In a 460 V three-phase pump motor, the coils of the second and third phase lie one over the other where they turn round at each end of the stator, and this part must keep them electrically apart there. Measured from the core's end face, the slot liners stand out 3 mm and the end turns reach 30 mm; the second phase lies inside a radius of 64 mm from the shaft's axis, the third outside it, up to 71.5 mm. The part is laid in by hand before the winding is varnished and baked, must stand the heat of baking and of continuous running in rooms at 40 °C, and is needed at both ends of each motor, 6,000 a year.

Two phases at 460 V differ by up to 460 × 1.41 = 650 V, and their coils press on each other, so the enamel on the wire needs a barrier between them. Aramid paper stands the baking and the running heat, and takes up varnish, which bonds it to the coils. At 0.25 mm thick it sees 650 / 0.25 = 2.6 kV per mm, well within what this paper holds, and it still bends easily to a radius of 64 mm.

The band is 29 mm wide and runs right round, about 403 mm plus a lap. It begins 3 mm from the core, at the slot liners' ends, and ends at 32 mm. That is 2 mm beyond the end turns, so a current creeping round that edge has about 4 mm to cross.

At the edge toward the core the band must leave no gap, as the coils come out of the liners at 3 mm. A 27 mm strip that began at 5 mm would let the two phases touch over those 2 mm with only their enamel between them. So the strip is laid in with that edge against the liners.

It is a plain strip, so a steel-rule die cuts it in one stroke, and that die is cheap enough for 6,000 a year.

The part in CadQuery (millimetres):

```python
"""Outer phase paper."""

import cadquery as cq

PHASE_R = (57, 64)
PHASE_W = 29    # from the slot liners' ends to 2 beyond the end turns
PHASE_T = 0.25


def make_phase_paper(r):
    """A strip that is laid round between two phases' end turns; its lap is left out.

    X is the shaft's axis, and x = 0 is the middle of the strip's width, not the core's end face.
    """
    return (
        cq.Workplane("YZ")
        .circle(r + PHASE_T)
        .circle(r)
        .extrude(PHASE_W / 2, both=True)
    )


inner_paper, outer_paper = (make_phase_paper(r) for r in PHASE_R)

result = outer_paper
```
